- Clamps the outer rings of a ball screw's bearing pair in their housing.
- Datum: the bearings' outer face, on the screw's axis.
- The rings sit in a 28 mm bore whose mouth is 2 mm beyond the datum; this depth may scatter by a few tenths of a millimetre.
- The inner rings, 17 mm across, and the 16 mm screw turn and must not be touched.
- Housing: four M4 threads on a 42 mm circle, at 90 degrees.
- A rubber stop ring, 28 x 18 mm, is glued to the outside.
- Room: a channel 60 mm wide, its floor 30 mm below the axis.
- Pull from the screw: up to 1,700 N.
- Light oil and grease.
- 600 a year, three to a machine.

It is round apart from its four screw holes, so it is turned from C45 bar, with spigot and bores in one chucking to keep them in line.

The 27.9 mm spigot is 2.7 mm long, while the rings lie 2 mm deep. The flange therefore stays 0.7 mm off the housing, and the screws always clamp the rings, whatever the depth's scatter. The spigot presses on a ring from 23 to about 27.4 mm, or 174 mm²: 1,700 N gives 10 MPa. Each screw carries 425 N of the pull.

A 23 mm recess, 1 mm deep, keeps the cap off the inner ring; the 18 mm bore clears the screw by 1 mm all round. The flange is 54 mm across, 3 mm clear of the channel, and 3.5 mm thick.

The part in FreeCAD (millimetres):

```python
"""Bearing cap."""

import math

import FreeCAD as App
import Part
from FreeCAD import Vector

DOWN = Vector(0, 0, -1)
CLEAR = {3: 3.4, 4: 4.5, 5: 5.5, 6: 6.6, 8: 9, 10: 11, 12: 13.5}  # ISO 273, medium
BEARING_D = 28
BRACKET_NOSE = 2
CAP_D, CAP_T, CAP_BORE, CAP_PCD, CAP_GAP, CAP_SPIGOT_BORE = 54, 3.5, 18, 42, 0.7, 23  # the flange stays clear, so the spigot clamps the outer rings


def turned(*profile):
    """A revolve about z through (diameter, z)."""
    points = [Vector(d / 2, 0, z) for d, z in profile]
    face = Part.Face(Part.makePolygon([*points, points[0]]))
    return face.revolve(Vector(0, 0, 0), Vector(0, 0, 1), 360)


def on_circle(d, angles, z=0):
    return [Vector(d / 2 * math.cos(math.radians(a)), d / 2 * math.sin(math.radians(a)), z) for a in angles]


def bolted(size, depth, way, points):
    return [Part.makeCylinder(CLEAR[size] / 2, depth, p, way) for p in points]


SQUARE = (0, 90, 180, 270)
LEAD_IN = 0.5
CAP_HOLES = bolted(4, CAP_T, DOWN, on_circle(CAP_PCD, SQUARE, BRACKET_NOSE + CAP_GAP + CAP_T))


def cap_profile():
    """The spigot presses the outer rings; the flange stays clear of the bracket."""
    low, spigot = BRACKET_NOSE + CAP_GAP, BEARING_D - 0.1
    return [(CAP_SPIGOT_BORE, 0), (spigot - LEAD_IN, 0), (spigot, LEAD_IN / 2), (spigot, low), (CAP_D, low), (CAP_D, low + CAP_T - LEAD_IN),
            (CAP_D - 2 * LEAD_IN, low + CAP_T), (CAP_BORE, low + CAP_T), (CAP_BORE, 1), (CAP_SPIGOT_BORE, 1)]


cap = turned(*cap_profile())
for hole in CAP_HOLES:
    cap = cap.cut(hole)

result = cap
Part.show(result)
```
